- Covers a two-cylinder compressor's valve body: leads air in and out, carries coolant. 20,000 a year.
- Datum: joint face, midway between cylinders; x rearward, y across; mm.
- Joint: 226 long, y −73 to 67.
- M8 bolts: into the case at x = 0, ±95, y = ±41; into the valve body at (±47.5, 14.5).
- Inlet ports: 12-wide arcs, radius 35 about (±47.5, 0), over 125° on the +y side.
- Discharge valves: along y = −13, x from ±1 to ±104, 23 wide; 14 high at both ends, 4 between.
- Coolant holes: 10 across, at (±60, −52).
- Check valves hang inside: M6 bolts at (±73, 41); strips 16 wide reach 60 toward the middle, with 40 × 9 slots centred at 36.
- Lines: air M27 × 2, top in, rear out; coolant M16 × 1.5, front in, rear out; relief valve M18 × 1.5.
- Air 17.2 bar, 220 °C; coolant 2 bar.

Air and coolant must cross in little height, so the rooms lie in two storeys. Below, up to 24, are an inlet chamber for each cylinder, the discharge cavity and two jackets. Above, from 30 to 42, are the inlet gallery and the jackets' upper parts. The coolant passes from front to rear jacket through the valve body's holes.

A356 conducts heat well and casts thin walls. Slides could not form these rooms, so the head is sand cast over a core, then milled, drilled and tapped. The upper storey overhangs the lower, so the core cannot leave its box in one piece. It is glued up from four: the lower rooms, joined by a base below the joint face, and on them the inlet gallery and the two jackets' upper parts.

The floor between storeys is 6. Over the 39-wide discharge cavity, 17.2 bar gives 1.72 × 39² / (2 × 6²) = 36 MPa, even without the three ribs over each cylinder. 

Posts, 18 across, carry the bolt load straight down. Round each check valve's bolt, a pocket 4 deep and 16.5 wide keeps its strips in line. The front has two coolant inlets, so either can be used.

CAD program (CadQuery, mm):

```python
"""Cylinder head."""

from math import cos, radians, sin, sqrt, tan
import cadquery as cq


class Thread:
    def __init__(self, d, pitch, depth, drilled):
        self.d, self.pitch, self.depth, self.drilled = d, pitch, depth, drilled


class Boss:
    def __init__(self, x, y, d, top):
        self.x, self.y, self.d, self.top = x, y, d, top


SIDES = (-1, 1)  # front, rear
UP, DOWN, FRONT, REAR, FAR = (0, 0, 1), (0, 0, -1), (-1, 0, 0), (1, 0, 0), (0, 1, 0)
M8_CLEAR = 9
PITCH = 95
CYLINDERS = [(s * PITCH / 2, 0) for s in SIDES]
PLAN_X = 113
PLAN_Y = (-73, 67)
PLAN_R = 16
PLAN_BOW = 900
WALL = 6
HEAD_BOLTS = [(x, y) for y in (-41, 41) for x in (-PITCH, 0, PITCH)]
SHORT_BOLTS = [(x, 14.5) for x, _ in CYLINDERS]
STRIP_W = 16
STRIP_END = 8
CHECK_X = 73
CHECK_Y = 41
CHECK_L = 60
CHECK_SLOT = (40, 9)
SLOT_AT = 36
HEAD_H, CEILING, GALLERY, RIB_PITCH = 48, 24, (30, 42), 15
SPINE_Y, CHECK_Z, POST_D = 4, 25.5, 18
BOLT_PAD, SHORT_SEAT, SPOT_D = 48.5, 45.5, 22
BOLT_PADS = [Boss(x, y, SPOT_D - 3, BOLT_PAD) for x, y in HEAD_BOLTS]
INLET, BLIND, SAFETY = Boss(-7, 0, 37, 63), Boss(88, -11, 36, 62), Boss(-33, -56, 33, 54)
WATER_IN, WATER_OUT, OVERHANG_Z = Boss(-72, -58, 25, 58), Boss(106, -65, 25, 58), 28
PORT_X, PORT_Y, FRONT_PORT_Z, REAR_PORT_Z = 116, -11, 36, 35
LIFTING_EYE, LIFTING_D, LEAD_IN = (25, 21, 57), 12, 1
AIR_PORT, WATER_PORT = Thread(27, 2, 19, 25), Thread(16, 1.5, 14, 21)  # M27 x 2 air ports, M16 x 1.5 coolant ports
SAFETY_PORT, CHECK_THREAD = Thread(18, 1.5, 23, 32), Thread(6, 1, 14.5, 16.5)
WASHER_SEAT, WASHER_T = 22.5, 1.5  # for the safety valve's DIN 7603 washer
TOP_PORTS = [(INLET, AIR_PORT), (SAFETY, SAFETY_PORT), (WATER_IN, WATER_PORT), (WATER_OUT, WATER_PORT)]


def track(a, b, width, z0, z1):
    """A channel with round ends."""
    a, b = cq.Vector(*a), cq.Vector(*b)
    middle = (a + b) * 0.5
    plane = cq.Plane(origin=(middle.x, middle.y, z0), xDir=b - a, normal=(0, 0, 1))
    return cq.Workplane(plane).slot2D((b - a).Length + width, width).extrude(z1 - z0)


def patch(x0, x1, y0, y1, radius, z0, z1, corners="|Z"):
    """A block with rounded upright corners."""
    return (
        cq.Workplane("XY", origin=((x0 + x1) / 2, (y0 + y1) / 2, z0))
        .box(abs(x1 - x0), y1 - y0, z1 - z0, centered=(True, True, False))
        .edges(corners)
        .fillet(radius)
    )


def arch(middle, centre, r, x0, x1):
    """A round-topped pad whose flanks have draft."""
    lean = radians(3)
    half = r / cos(lean) + centre * tan(lean)
    dx, z = r * cos(lean), centre + r * sin(lean)
    return (
        cq.Workplane("YZ", origin=(x0, 0, 0))
        .moveTo(middle - half, 0)
        .lineTo(middle + half, 0)
        .lineTo(middle + dx, z)
        .threePointArc((middle, centre + r), (middle - dx, z))
        .close()
        .extrude(x1 - x0)
    )


def along_z(faces, z0, z1):
    solids = [
        cq.Solid.extrudeLinear(f.moved(cq.Location(cq.Vector(0, 0, z0))), cq.Vector(0, 0, z1 - z0))
        for f in faces
    ]
    return cq.Workplane(obj=cq.Compound.makeCompound(solids))


def hole(at, way, d, depth, lead=0):
    at, way = cq.Vector(*at), cq.Vector(*way)
    return cq.Solid.makeCylinder(d / 2, depth + lead, at - way * lead, way)


def tapped(at, way, thread):
    return [
        hole(at, way, thread.d, thread.depth),
        hole(at, way, round(thread.d - thread.pitch, 1), thread.drilled),
    ]


def lead_in(at, way, d, size=LEAD_IN):
    return cq.Solid.makeCone(d / 2 + size, d / 2 - size, 2 * size, cq.Vector(*at), cq.Vector(*way))


def plan(inset=0):
    """The outline that deck, gaskets, valve body and head share."""
    y0, y1 = PLAN_Y[0] + inset, PLAN_Y[1] - inset
    x0, x1 = [sqrt((PLAN_BOW - inset) ** 2 - y**2) - (PLAN_BOW - PLAN_X) for y in (y0, y1)]
    wire = (
        cq.Workplane("XY")
        .moveTo(x0, y0)
        .threePointArc((PLAN_X - inset, 0), (x1, y1))
        .lineTo(-x1, y1)
        .threePointArc((inset - PLAN_X, 0), (-x0, y0))
        .close()
        .val()
    )
    return wire.fillet2D(PLAN_R - inset, wire.Vertices())


def head_rooms_plan(upper):
    """Below: two inlet chambers, the discharge cavity and two water jackets. Above: the inlet gallery and the jackets."""
    r, bolt_y = 3, HEAD_BOLTS[0][1]  # walls are drawn r too thick, and the rooms then grown to round their corners
    walls = [((-120, SPINE_Y), (120, SPINE_Y), WALL)]
    walls += [((x, y), (x, SPINE_Y + 6), POST_D) for x, y in SHORT_BOLTS]
    walls += [((x, y), (1.3 * x, y), POST_D) for x, y in HEAD_BOLTS if x]
    if upper:
        inlet, blind, safety = [(boss.x, boss.y) for boss in (INLET, BLIND, SAFETY)]
        walls += [((s * CHECK_X, CHECK_Y), (s * 120, CHECK_Y), POST_D) for s in SIDES]
        walls += [((SAFETY.x, -80), safety, 28), (safety, inlet, WALL)]
        walls += [(blind, (120, BLIND.y), BLIND.d), ((PITCH + 5, bolt_y + 5), (PITCH + 5, BLIND.y), 24)]
    else:
        walls += [((0, SPINE_Y), (0, 80), WALL)]
        for s in SIDES:
            corner = (SAFETY.x + s * 13, bolt_y)
            walls += [((s * 120, bolt_y), corner, WALL), (corner, (corner[0], -80), WALL)]

    rooms = cq.Workplane("XY").add(plan(WALL + 1 + r)).toPending().extrude(-1)
    for a, b, width in walls:
        rooms = rooms.cut(track(a, b, width + 2 * r, -2, 1))
    if upper:
        x, y = inlet
        rooms = rooms.cut(patch(x - 25, x + 25, y - 25, y + SPINE_Y, 24, -2, 1, "|Z and <Y"))
        rooms = rooms.union(patch(x - 13, x + 13, y - 13, y + 15, 12, -1, 0, "|Z and <Y"))
    else:
        for y in (bolt_y, -bolt_y):
            rooms = rooms.cut(hole((0, y, -2), UP, POST_D + 2 * r, 3))
    return [
        cq.Face.makeFromWires(wire)
        for face in rooms.faces(">Z").vals()
        for wire in face.outerWire().offset2D(r)
    ]


def head_outside():
    head = cq.Workplane("XY").add(plan()).toPending().extrude(HEAD_H, taper=1.2)
    head = head.faces(">Z").edges().fillet(3)
    for boss in (INLET, BLIND, SAFETY, WATER_IN, WATER_OUT, *BOLT_PADS):
        foot = OVERHANG_Z if boss is WATER_OUT else HEAD_H - WALL
        height = boss.top - foot
        head = head.union(
            cq.Solid.makeCone(
                boss.d / 2 + height * tan(radians(1.5)), boss.d / 2, height, cq.Vector(boss.x, boss.y, foot)
            )
        )
    head = head.edges().filter(lambda e: abs(e.Center().z - BLIND.top) < 0.01).fillet(2)
    head = head.union(arch(PORT_Y, FRONT_PORT_Z + 3, 13, -PORT_X, -90))
    head = head.union(arch(PORT_Y, REAR_PORT_Z, 18, BLIND.x, PORT_X))

    # pad under the safety valve
    low, high = 12, HEAD_H - 0.5
    pad = (
        cq.Sketch()
        .push([(0, (low + high) / 2)])
        .rect(34, high - low)
        .reset()
        .vertices("<Y")
        .fillet(16.5)
        .reset()
        .vertices(">Y")
        .fillet(1)
        .reset()
        .faces()
        .val()
    )
    side = cq.Location(cq.Vector(SAFETY.x, PLAN_Y[0] - 2, 0), cq.Vector(1, 0, 0), 88.5)
    head = head.union(cq.Solid.extrudeLinear(pad.moved(side), cq.Vector(*FAR) * 8))

    # lifting eye
    x, y, z = LIFTING_EYE
    sections = []
    for h, t, w in ((HEAD_H - 1, 3.5, 25), (z + 11, 2.8, 11)):
        wire = cq.Workplane("XY", origin=(x, y, h)).rect(2 * t, 2 * w).val()
        sections.append(wire.fillet2D(2, wire.Vertices()))
    head = head.union(cq.Solid.makeLoft(sections))

    def at_foot(edge):
        c = edge.Center()
        at_eye = abs(c.x - x) < 5 and abs(c.y - y) < 30
        at_inlet = (c - cq.Vector(INLET.x, INLET.y, HEAD_H)).Length < 20
        return abs(c.z - HEAD_H) < 0.1 and (at_eye or at_inlet)

    return head.edges().filter(at_foot).fillet(2.5)


def head_rooms():
    upper = along_z(head_rooms_plan(True), *GALLERY)
    for x, y in HEAD_BOLTS:
        if x == 0:  # free-standing posts
            upper = upper.cut(hole((x, y, GALLERY[0] - 1), UP, POST_D, GALLERY[1] - GALLERY[0] + 2))
    upper = upper.faces("|Z").edges().fillet(2.5)

    rooms = along_z(head_rooms_plan(False), -5, CEILING)
    rooms = rooms.faces(">Z").edges().fillet(2.5)
    for x, _ in CYLINDERS:
        for k in (-1, 0, 1):
            rib_x = x + k * RIB_PITCH
            rooms = rooms.cut(track((rib_x, SPINE_Y), (rib_x, -20), 5, CEILING - 14, CEILING))

    # check valve pads, a hair clear of the edges where the bolt posts' rounding begins
    gap = 0.01
    for s in SIDES:
        rooms = rooms.cut(
            patch(
                s * (CHECK_X - 14),
                s * (PITCH - gap),
                CHECK_Y - 13,
                CHECK_Y + 13,
                4 + gap,
                CEILING - 2.5 - gap,
                CEILING + 1,
            )
        )
    rooms = rooms.union(upper)

    # between the two storeys
    z1 = GALLERY[0] + 1
    z0 = z1 - (WALL + 2)
    rooms = rooms.union(patch(-84, -53, -63, -47, 4, z0, z1))
    rooms = rooms.union(patch(12, 84, -63, -47, 4, z0, z1))
    rooms = rooms.union(
        cq.Workplane("XY", origin=(0, 0, z0))
        .pushPoints([(s * (CHECK_X - SLOT_AT), CHECK_Y) for s in SIDES])
        .slot2D(CHECK_SLOT[0], CHECK_SLOT[1] + 1)
        .extrude(z1 - z0)
    )

    # the discharge cavity rises to its port
    rooms = rooms.union(
        cq.Workplane(obj=hole((BLIND.x, BLIND.y - 0.5, CEILING - 5), UP, 23, HEAD_H - CEILING + 5))
    )
    rooms = rooms.union(
        track(
            (WATER_OUT.x - 18, WATER_OUT.y + 7),
            (WATER_OUT.x, WATER_OUT.y),
            12,
            GALLERY[1] - 9,
            GALLERY[1] + 1,
        )
    )
    rooms = rooms.cut(hole((PORT_X, PORT_Y, REAR_PORT_Z), FRONT, 35, AIR_PORT.depth))
    return rooms.cut(hole((-PORT_X, PORT_Y, FRONT_PORT_Z), REAR, 28, WATER_PORT.depth + 1))


def check_pocket(side):
    return track(
        (side * CHECK_X, CHECK_Y),
        (side * (CHECK_X - CHECK_L + STRIP_END), CHECK_Y),
        STRIP_W + 0.5,
        CHECK_Z - 6,
        CHECK_Z,
    )


tools = []
for boss, port in TOP_PORTS:
    tools += tapped((boss.x, boss.y, boss.top), DOWN, port)
tools += tapped((-PORT_X, PORT_Y, FRONT_PORT_Z), REAR, WATER_PORT)
tools += tapped((PORT_X, PORT_Y, REAR_PORT_Z), FRONT, AIR_PORT)
tools.append(hole(LIFTING_EYE, FRONT, LIFTING_D, 5, lead=5))
tools += [hole((x, y, 0), UP, M8_CLEAR, BOLT_PAD) for x, y in HEAD_BOLTS + SHORT_BOLTS]
tools += [hole((x, y, SHORT_SEAT), UP, SPOT_D, 5) for x, y in SHORT_BOLTS]
for s in SIDES:
    tools += [check_pocket(s), *tapped((s * CHECK_X, CHECK_Y, CHECK_Z), UP, CHECK_THREAD)]
tools.append(hole((SAFETY.x, SAFETY.y, SAFETY.top), DOWN, WASHER_SEAT, WASHER_T))
tools.append(head_rooms())
tools.append(lead_in((-PORT_X, PORT_Y, FRONT_PORT_Z), REAR, WATER_PORT.d))
tools += [lead_in((boss.x, boss.y, boss.top), DOWN, WATER_PORT.d) for boss in (WATER_IN, WATER_OUT)]

head = head_outside()
for tool in tools:
    head = head.cut(tool)

result = head
```
